This plate carries a desktop robot arm and its controller, and suction cups hold it to a smooth table. Datum: the arm's turning axis, with X towards the controller.

- Arm housing, foot 140 mm across: four 2.9 mm tapping screws from below on R60.5 at 0, 90, 180 and 270°, and two pegs, 4 mm thick and 3 long, on R60.5 at 45 and 240°.
- Motor cradle: four such screws at x = −5 and 25, y = ±15.
- Controller, 80 x 70: centred at x = 131, on M3 pillars at 72 x 62. Air must reach its underside.
- Add-on modules: an M4 x 10 screw, put in from below at x = 133, y = −69, stands 5 mm out of the top as a stud. Six spare 3.4 mm holes stay open, at x = 53, y = ±53 and at x = 97 and 167, y = ±42.
- Motor leads under the housing must be reachable from below.
- Six cups, 36 mm across, with M4 studs 4 mm long. Each lets go at 60 N.
- The arm tips the plate with 2.2 N m, in any direction away from the controller or sideways.
- Plate and cups stay within 300 x 200 mm.
- 200 a year, no dies.

A flat piece full of holes, with no money for dies, suits laser cutting. I take 5 mm acrylic, which gives the 4 mm studs their full thread, so the cups need no nuts.

The outline is an octagon 160 mm across flats round the housing, running back to x = 177 under the controller. Where the two shapes meet there is a notch on each side. A sharp one would crack the acrylic, so both are rounded to R6.

Two cups stand at x = −53, y = ±53, and four at x = 92 and 169, y = ±70. Tipping sideways pulls at most 2.2 / 0.105 = 21 N, well under 60 N even on one cup. Over the cups the plate covers 267 x 176 mm.

Two openings inside R54 give access to the leads and leave a 42 mm band for the cradle. A 58 x 34 mm window airs the controller. Screw holes are 3.4 mm and peg holes 4.4. The six spare holes are 3.4 mm too, and one more M4 hole takes the module stud.

The model, in CadQuery:

```python
"""Base plate."""

import math
import cadquery as cq

M3_CLEAR = 3.4
PLATE_T = 5
OCTAGON = 80
TAIL = 177
TAIL_CORNER = 5
WAIST_R = 6  # a sharp notch would crack the acrylic
CORNER_HOLE_R = 75
TAIL_CUPS = [(x, y) for x in (92, 169) for y in (-70, 70)]
SPARE_HOLES = [(x, y) for x in (97, 167) for y in (-42, 42)]
STUD_AT = (133, -69)
HATCH_R, HATCH_Y = 54, 21  # two openings under the housing, to dress the leads through
VENT, VENT_Y = (58, 34), 12  # under the controller
BOARD_AT = 131
BOARD_HOLES = [(x, y) for x in (-36, 36) for y in (-31, 31)]
FOOT_R, FOOT_ANGLES, PEG_ANGLES, PEG_D = 60.5, (0, 90, 180, 270), (45, 240), 4
CRADLE_FEET = [(x, y) for x in (-5, 25) for y in (-15, 15)]


def polar(r, angle, at=(0, 0)):
    return at[0] + r * math.cos(math.radians(angle)), at[1] + r * math.sin(math.radians(angle))


CUPS = [polar(CORNER_HOLE_R, 135), polar(CORNER_HOLE_R, 225), *TAIL_CUPS]
OPEN_HOLES = [polar(CORNER_HOLE_R, 45), polar(CORNER_HOLE_R, 315), *SPARE_HOLES]
STANDOFFS = [(BOARD_AT + x, y) for x, y in BOARD_HOLES]
HOUSING_FEET = [polar(FOOT_R, a) for a in FOOT_ANGLES]
HOUSING_PEGS = [polar(FOOT_R, a) for a in PEG_ANGLES]


def upright(x, y):
    return cq.selectors.NearestToPointSelector((x, y, PLATE_T / 2))


side = OCTAGON * math.tan(math.radians(22.5))
notch = (OCTAGON + side) / 2
half = [(-OCTAGON, side), (-side, OCTAGON), (side, OCTAGON), (notch, notch), (OCTAGON, OCTAGON), (TAIL, OCTAGON)]
plate = (
    cq.Workplane("XY")
    .polyline([(x, -y) for x, y in half] + half[::-1])
    .close()
    .extrude(PLATE_T)
    .edges("|Z and >X")
    .fillet(TAIL_CORNER)
    .edges(upright(notch, notch) + upright(notch, -notch))
    .fillet(WAIST_R)
)

hatch_x = math.sqrt(HATCH_R**2 - HATCH_Y**2)
hatch = (
    cq.Workplane("XY")
    .moveTo(-hatch_x, HATCH_Y)
    .threePointArc((0, HATCH_R), (hatch_x, HATCH_Y))
    .close()
    .extrude(PLATE_T)
    .edges("|Z")
    .fillet(5)
)
vent = cq.Workplane("XY").center(BOARD_AT, VENT_Y).rect(*VENT).extrude(PLATE_T).edges("|Z").fillet(5)

result = (
    plate.cut(hatch)
    .cut(hatch.mirror("XZ"))
    .cut(vent)
    .faces(">Z")
    .workplane(origin=(0, 0, PLATE_T))
    .pushPoints([*CUPS, STUD_AT])
    .hole(4)  # M4
    .pushPoints([*OPEN_HOLES, *HOUSING_FEET, *CRADLE_FEET, *STANDOFFS])
    .hole(M3_CLEAR)
    .pushPoints(HOUSING_PEGS)
    .hole(PEG_D + 2 * 0.2)
)
```
